The elbow of a robot arm needs a hollow body that joins a drive to an arm tube at a right angle. From the point where the two axes cross, the drive's front seam lies 120 mm out on one axis and the tube's seam 97 mm out on the other. The drive is 132 mm across at the front, seats 22 mm behind its seam on eight M4 and two 4 mm dowels on a 123.5 mm circle, and is 115 mm across behind that. Its circuit board, 129 mm behind the seam, must stay within reach for plugging. The tube ends in a 112 mm spigot that reaches 13.5 mm past the seam, with sixteen radial M4 threads 6.5 mm past it. Neighbouring links are 140 mm across. Peak torque is 455 N m, in rain and dust; 40 are made a year.

Two hollow barrels that meet in a ball would waste most of a solid block, and 40 a year don't pay for a die. So it is sand cast in A356 round a core, with 5 mm walls and 3 mm inside radii, and hardened to T6; seat, socket and hatch are then milled.

The drive's board lies 9 mm beyond the crossing of the axes. An oval hatch through the outer corner opens straight onto it, and two lugs inside the opening take the cap's screws.

The drive's seat is a 132 mm bore with a ledge at 22 mm. The dowels stand unevenly, so the drive goes in one way only, and their holes lie within 0.025 mm. They are the hardest-worked spot: 455 / 0.1235 = 3.7 kN on each pin, or 153 MPa on the casting over 4 × 6 mm, before the screws' friction helps. That is why the casting must be hardened: in T6 it yields at about 165 MPa, but as cast at about 85, and the holes would stretch.

At the tube's end sixteen countersunk screws, sunk in wells, centre the spigot and hold it, and a 1 mm step seats a sealing band, which stands proud of it.

CAD program (build123d, mm):

```python
"""Elbow housing."""

import functools
import math
from types import SimpleNamespace as Sizes
from build123d import *

PITCH = {2: 0.4, 3: 0.5, 4: 0.7, 5: 0.8, 6: 1, 8: 1.25, 10: 1.5, 12: 1.75, 16: 2, 20: 2.5}
CLEAR = {2: 2.4, 3: 3.4, 4: 4.5, 5: 5.5, 6: 6.6, 8: 9, 10: 11, 12: 13, 16: 17, 20: 21}
CONE_HEAD = {3: 6.72, 4: 8.96, 5: 11.2}  # ISO 10642
WELL = {3: 8.5, 4: 10.5, 5: 12.5}  # down to a sunk countersink
DOWEL_TIGHT = 0.02
UNDER_HEAD = 1.5  # wall left under a seam's countersunk screws, so that they work in shear
UPPER_ARM_OFFSET, FOREARM_OFFSET = 260, 43
GAP, BAND_T, BAND_LAP = 0.5, 2, 3  # each housing ends so far short of its seam; the band laps over the seam and seals it


def joint_size(**given):
    """One size of joint, and the levels of its cartridge: z = 0 is the seam, and the output lies toward +z."""
    j = Sizes(**given)
    j.r = j.od / 2
    j.z_bearing = -j.bearing_h
    j.z_race = -j.bearing_h / 2 - 1.2
    j.ring_od = j.race - 0.6
    j.nose = j.ball[0] + 2.8
    j.z_ledge = j.z_bearing - j.collar
    j.z_spline = j.z_boss - j.cup
    j.z_spline_back = j.z_spline - j.spline_w
    j.z_web = j.z_spline_back - j.web
    j.z_stack = j.z_web - 1 - j.overhang
    j.z_stack_back = j.z_stack - j.stack
    j.z_case = j.z_stack_back - j.overhang - 2
    j.z_rim = j.z_case - 3
    j.z_rear = j.z_case + 1.2 - j.ball[2]
    j.z_cover = j.z_case - j.ball[2] - 1
    j.z_brake = j.z_cover - j.brake_h
    j.z_board = j.z_rim - j.post_h
    j.z_radial = GAP + j.band / 2
    j.coil_room = j.motor - 2 * j.rim + 1.6
    j.post_bc = (j.case + j.motor) / 2
    j.mount_seat = -1 - j.mount[0] - 0.4
    j.radial_seat = j.spigot + 2 * UNDER_HEAD + CONE_HEAD[j.radial[0]] - j.radial[0]
    j.band_bore = j.od - 2 * BAND_T - 2  # stretched on; drawn nearly as it is fitted
    return j


MEDIUM = joint_size(name="Medium", od=140, band=12, wall=5, spigot=112, slip=0.07, lap=14, radial=(4, 16, 10), flange=132, mount=(4, 8, 25, 123.5), dowel=(4, 12), collar=8, body=115, ledge=116.6,
                    bearing_h=14, ring_bore=86, race=108, roller=4, output=(4, 16, 16, 93), gear=110, spline_w=14, spline=(5, 16, 25, 100), pitch_d=81.3, cup=25.8, z_boss=5,
                    boss=52, boss_bore=26, boss_t=12, cup_screws=(8, 8, 20, 40), tight=0.05, web=10.2, motor=95, stack=32, overhang=5.5, stator_bore=70, rotor_bore=57, rim=2.2, slots=18,
                    case=109, ball=(25, 37, 7), shaft_bore=20, tube=18, tube_bore=15, brake=66, brake_h=17, brake_screws=(3, 3, 25, 58), encoder=38, post=3, post_h=35,
                    board_d=112, lead_hole=(8, 42.5), motor_plug=23, trunk=7, spring=(0.4, 4, 2.2, 55), rated=342, peak=455, speed=150, amps=(21, 30))
FOREARM_HOUSING = Sizes(j=MEDIUM, leg=97, port=97, flat=False, twin=True)  # a socket on both legs
ELBOW_HOUSING = Sizes(j=MEDIUM, leg=UPPER_ARM_OFFSET - FOREARM_OFFSET - FOREARM_HOUSING.leg, port=97, flat=False, twin=False)
CORNER = Location(Plane((0, 0, 0), x_dir=(1, 0, -1), z_dir=(-1, 0, -1)))  # looks out through a housing's outer corner
CAP_OVAL = (1.08, 0.76, 0.56)
CAP_SEAT = 0.55
LID_OPENING = 0.66
LID_SEAT = 0.6
CORE_R = 3  # inside corners of the castings
CAP_LUG = 7
CAP_LUG_T = 8
CAP_SCREW_IN = 6.5
UP = (Align.CENTER, Align.CENTER, Align.MIN)
DOWN = (Align.CENTER, Align.CENTER, Align.MAX)
FLIP = Rot(180, 0, 0)


def corners(points):
    """A half section as (diameter, z); a third number chamfers that corner."""
    plain, out = [Vector(p[0] / 2, p[1]) for p in points], []
    for k, point in enumerate(points):
        if len(point) == 2:
            out.append(plain[k])
        else:
            out += [plain[k] + (plain[n] - plain[k]).normalized() * point[2] for n in (k - 1, (k + 1) % len(points))]
    return [(round(2 * p.X, 4), round(p.Y, 4)) for p in out]


def outline(points, plane=Plane.XY, radius=0):
    """A sketch with straight sides, and round corners if a radius is given."""
    with BuildSketch(plane) as sketch:
        with BuildLine():
            Polyline(*points, close=True)
        make_face()
        if radius:
            fillet(sketch.vertices(), radius)
    return sketch.sketch


def half_section(points):
    """The sketch that is revolved about z."""
    return outline([(d / 2, z) for d, z in corners(points)], Plane.XZ)


def turned(points):
    with BuildPart() as part:
        revolve(half_section(points), Axis.Z)
    return part.part


def frame(origin, x, z):
    return Location(Plane(origin, x_dir=x, z_dir=z))


def circle_of(count, diameter, z, start=0, down=False):
    """Places on a bolt circle."""
    return [Rot(0, 0, start + 360 * k / count) * Pos(diameter / 2, 0, z) * (FLIP if down else Pos()) for k in range(count)]


def bolt_ring(screws, z, down=False, start=0):
    return circle_of(screws[1], screws[3], z, start, down)


def radial_places(j, diameter):
    """The screws under a seam's band, looking outward."""
    return [place * Rot(0, 90, 0) for place in circle_of(j.radial[1], diameter, j.z_radial, 180 / j.radial[1])]


def drill(places, diameter, depth):
    """Holes that go down from each place."""
    with Locations(*places):
        Cylinder(diameter / 2, depth, align=DOWN, mode=Mode.SUBTRACT)


def tapped_depth(thread, engaged):
    return math.ceil(engaged + 3.5 * PITCH[thread])


def grid(xs, ys, z=0):
    return [Pos(x, y, z) for x in xs for y in ys]


def both(size):
    return (-size, size)


def dowel_places(j, z):
    """Two dowels carry the torque from the cartridge to its housing; they stand so that it goes in one way only."""
    between = 180 / j.mount[1]
    return [Rot(0, 0, angle) * Pos(j.mount[3] / 2, 0, z) for angle in (between, 180 - between)]


def capsule(radius, points, rounded=()):
    """A sketch for a body that is a ball below z = 0 and follows the points above it, of which some may be rounded."""
    with BuildSketch(Plane.XZ) as sketch:
        with BuildLine():
            Polyline((radius, 0), *[(d / 2, z) for d, z in points], (0, points[-1][1]), (0, -radius))
            RadiusArc((radius, 0), (0, -radius), radius)
        make_face()
        for diameter, z in rounded:
            fillet(sketch.vertices().sort_by_distance((diameter / 2, z, 0))[0], CORE_R)
    return sketch.sketch.rotate(Axis.Z, 180)


@functools.cache
def elbow(radius, leg, port, blend=0.2):
    """The skin of a housing: two barrels that flow into each other round a ball."""
    with BuildPart() as skin:
        revolve(capsule(radius, [(2 * radius, leg)]), Axis.Z)
        with Locations(Plane.YZ):
            Cylinder(radius - 1, port, align=UP)
        if blend:
            fillet([e for e in skin.edges() if e.geom_type == GeomType.BSPLINE], blend * radius)
    return skin.part


def socket_frame(length, along_x):
    """A socket's seam, with z running into the housing."""
    return frame((length, 0, 0), (0, 0, 1), (-1, 0, 0)) if along_x else Pos(0, 0, length) * FLIP


def cartridge_seam(h):
    """The drive's front seam. Only under a flat lid, which this housing doesn't have, is the drive turned, by two screws."""
    return Pos(0, 0, h.leg) * Rot(0, 0, -720 / h.j.mount[1] * h.flat)


def ledge_end(j):
    return j.z_ledge - tapped_depth(j.mount[0], j.mount[2] + j.z_ledge - j.mount_seat) - 3


def housing_room(h, prints=0):
    """What the core leaves hollow: 2 of stock stay on the seats, and prints run on past both ends."""
    j, inner = h.j, h.j.r - h.j.wall
    throat = j.spigot - 12

    def socket(length, diameter):
        ring = length - j.lap - 4
        return [(diameter, max(ring - 0.4 * (diameter - throat), inner + 1)), (throat, ring), (throat, length + prints)]

    ledge = h.leg + ledge_end(j)
    seat = [(2 * inner, ledge - 8), (j.ledge - 4, ledge), (j.ledge - 4, h.leg + j.z_ledge + 2), (j.flange - 4, h.leg + j.z_ledge + 8), (j.flange - 4, h.leg + prints)]
    port = socket(h.port, 2 * inner - 2)
    with BuildSketch(Plane.XZ.rotated((180, 0, 0))) as along_x:
        Polygon((0, 0), (port[-1][1], 0), *[(x, d / 2) for d, x in reversed(port)], (0, inner - 1), align=None)
        fillet(along_x.vertices().sort_by_distance((port[0][1], inner - 1, 0))[0], CORE_R)
    with BuildPart() as room:
        leg = socket(h.leg, 2 * inner) if h.twin else seat
        revolve(capsule(inner, leg, leg[::3]), Axis.Z)
        revolve(along_x.sketch, Axis.X)
        with Locations(*[CORNER * place * Pos(0, math.copysign(20 - CAP_LUG - 2, place.position.Y), 0) for place in cap_screws(h, cap_seat(h) - CAP_LUG_T)]):
            Box(2 * CAP_LUG + 4, 40, CAP_LUG_T + 2.5, align=UP, mode=Mode.SUBTRACT)
        fillet([e for e in room.edges(Select.NEW) if abs(e.position_at(0.5).length - inner) < 0.01], CORE_R)  # the lugs' roots
    return room.part


def cap_seat(h):
    return round(h.j.r * (LID_SEAT if h.flat else CAP_SEAT))


def cap_screws(h, z):
    return grid([0], both(round(h.j.r * (LID_OPENING if h.flat else CAP_OVAL[1]) - CAP_SCREW_IN)), z)


def cap_outline(h, less=0):
    """An oval of four arcs for a cap, as here, or a circle for a flat lid."""
    a, b, tip = (h.j.r * k - less for k in CAP_OVAL)
    side = ((a - tip) ** 2 + b**2 - tip**2) / (2 * (b - tip))
    reach = side / (side - tip)
    x, y = (a - tip) * reach, (b - side) * (1 - reach)
    with BuildSketch() as sketch:
        if h.flat:
            Circle(h.j.r * LID_OPENING - less)
        else:
            with BuildLine():
                for way in (1, -1):
                    ThreePointArc((way * x, -y), (way * a, 0), (way * x, y))
                    ThreePointArc((-x, way * y), (0, way * b), (x, way * y))
            make_face()
    return sketch.sketch


def cap_opening(h):
    """The cap's outline less two lugs; the corners are as round as the cutter leaves them."""
    with BuildSketch() as sketch:
        add(cap_outline(h))
        with Locations(*cap_screws(h, 0)):
            Circle(CAP_LUG + 1, mode=Mode.SUBTRACT)
        fillet([v for v in sketch.vertices() if abs(v.X) < 2 * CAP_LUG and abs(v.Y) > 1], 8.5)
    return sketch.sketch


def radial_holes(j, seam):
    """Countersunk at the foot of a well, so that the screws centre themselves and sit close to the spigot."""
    head, clear, well = CONE_HEAD[j.radial[0]], CLEAR[j.radial[0]], WELL[j.radial[0]]
    top, foot = (j.od - BAND_T - j.radial_seat) / 2, (j.spigot - j.radial_seat) / 2 - 1
    mouth = well - 2.5  # between it and the well's wall lies what the drill's point has left
    hole = turned([(0, top), (well, top), (well, (mouth - head) / 2 + 0.75), (mouth, (mouth - head) / 2), (clear, (clear - head) / 2), (clear, foot), (0, foot)])
    add([seam * place * hole for place in radial_places(j, j.radial_seat)], mode=Mode.SUBTRACT)


def band_step(j, z0, z1):
    return turned([(j.od - 2 * BAND_T, z0), (j.od + 2, z0), (j.od + 2, z1), (j.od - 2 * BAND_T, z1)])


def cut_socket(j, seam):
    """The bore for a spigot, the step for the band, and the radial screws under it."""
    bore = [(0, -1), (j.spigot + 1.6, -1), (j.spigot + 1.6, GAP), (j.spigot, GAP + 0.8), (j.spigot, j.lap), (j.spigot - 8, j.lap), (j.spigot - 8, j.lap + 8), (0, j.lap + 8)]
    add([seam * turned(bore), seam * band_step(j, -1, GAP + j.band)], mode=Mode.SUBTRACT)
    radial_holes(j, seam)


def hatch_floor(h):
    return cap_seat(h) - CAP_LUG_T - 2 if h.flat else round(0.16 * h.j.r)


h = ELBOW_HOUSING

j, seam = h.j, cartridge_seam(h)
with BuildPart() as part:
    add(elbow(j.r, h.leg - GAP, h.port - GAP))
    add(housing_room(h), mode=Mode.SUBTRACT)
    cut_socket(j, socket_frame(h.port, True))
    if h.twin:
        cut_socket(j, socket_frame(h.leg, False))
    else:
        seat = [(0, 0), (j.flange + 1.6, 0), (j.flange + 1.6, -GAP), (j.flange, -GAP - 0.8), (j.flange, j.z_ledge), (j.ledge, j.z_ledge), (j.ledge, ledge_end(j) - 4), (0, ledge_end(j) - 4)]
        add([seam * turned(seat), seam * band_step(j, -BAND_LAP, 1)], mode=Mode.SUBTRACT)
        drill([seam * place for place in dowel_places(j, j.z_ledge)], j.dowel[0] - DOWEL_TIGHT, j.dowel[1] / 2 + 2)
        drill([seam * place for place in bolt_ring(j.mount, j.z_ledge)], j.mount[0], j.z_ledge - ledge_end(j) - 3)
    if h.flat:
        with Locations(CORNER * Pos(0, 0, cap_seat(h))):
            Cylinder(j.r, j.r, align=UP, mode=Mode.SUBTRACT)
    else:
        extrude(CORNER * Pos(0, 0, cap_seat(h)) * cap_outline(h), j.r, dir=Plane(CORNER).z_dir, mode=Mode.SUBTRACT)
    extrude(CORNER * Pos(0, 0, hatch_floor(h)) * cap_opening(h), j.r, dir=Plane(CORNER).z_dir, mode=Mode.SUBTRACT)
    drill([CORNER * place for place in cap_screws(h, cap_seat(h))], 3, CAP_LUG_T)

result = part.part
```
